- Grips the rod of a pouring ladle and stands upright on a disc at the end of a robot arm. Datum: the rod's axis and the floor of the disc's recess.
- Disc: recess 19.2 across and 1.5 deep. An M6 screw comes up through the middle and stands 6.5 mm out of the floor. A 3 mm pin, 6.3 mm off the axis, stands out by 3 mm.
- Rod: 10 mm, with a flat 1 mm deep along its last 12 mm, facing at right angles to the line from axis to pin.
- The bowl must stay level, and the ladle must come off for washing with one screw.
- Bowl and water: 10 N, 244 mm from the recess floor; reckon double for quick moves.
- Splashes of clean water. 600 a year.

It holds a round rod on a round seat, so it is a turned piece: 19 across to fit the recess, 24 high, in 303, which stands the splashes and cuts cleanly.

The rod goes 16 mm deep into a 10.2 hole. Below it 8 mm of metal takes the M6 thread. An M4 cross screw presses on the flat, 6 mm from the rod's end and so in the middle of its length. It holds the rod and sets the bowl's angle at once, and it is the only screw to undo for washing. The wall there is 4.4 mm, six turns of thread.

The pin stops the holder turning on the disc. Doubled, the load is 20 N × 0.244 m = 4.9 Nm at the seat. With 5 kN in the M6 screw the foot, 18 mm across inside its chamfer, stays closed up to 5,000 × 9 / 4 = 11.3 Nm, so the joint doesn't rock.

The part in CadQuery (millimetres):

```python
"""Rod holder."""

import math
import cadquery as cq

LEAD_IN = 0.5
DRILL_POINT = 140
HOLDER_D = 19
HOLDER_LONG = 24
HOLDER_FLOOR = 8
HOLDER_SCREW = 14
ROD_D = 10
HOLDER_PIN = 3
HOLDER_PIN_AT = (0, 6.3)

piece = (
    cq.Workplane("XY")
    .circle(HOLDER_D / 2)
    .extrude(HOLDER_LONG)
    .faces("<Z")
    .chamfer(LEAD_IN)
    .faces(">Z")
    .chamfer(1)
)

# Rod bore, and the M6 thread through its floor
rod_bore = (
    cq.Workplane("XY", origin=(0, 0, HOLDER_FLOOR))
    .circle((ROD_D + 0.2) / 2)
    .extrude(HOLDER_LONG - HOLDER_FLOOR)
)
floor_thread = cq.Workplane("XY").circle(6 / 2).extrude(HOLDER_FLOOR + 2)

# Reamed pin hole, with the end of the drill that goes before the reamer
deep = 3.5
core, drilled = HOLDER_PIN - 0.2, deep + 1
tip = core / 2 / math.tan(math.radians(DRILL_POINT / 2))
pin_hole = (
    cq.Workplane("XZ", origin=(*HOLDER_PIN_AT, 0))
    .polyline([
        (0, 0),
        (HOLDER_PIN / 2, 0),
        (HOLDER_PIN / 2, deep),
        (core / 2, deep),
        (core / 2, drilled),
        (0, drilled + tip),
    ])
    .close()
    .revolve(360, (0, 0, 0), (0, 1, 0))
)

# M4 clamping screw, from the side into the rod bore
screw_thread = (
    cq.Workplane("YZ", origin=(0, 0, HOLDER_SCREW))
    .circle(4 / 2)
    .extrude(HOLDER_D / 2)
)

result = piece.cut(rod_bore).cut(floor_thread).cut(pin_hole).cut(screw_thread)
```
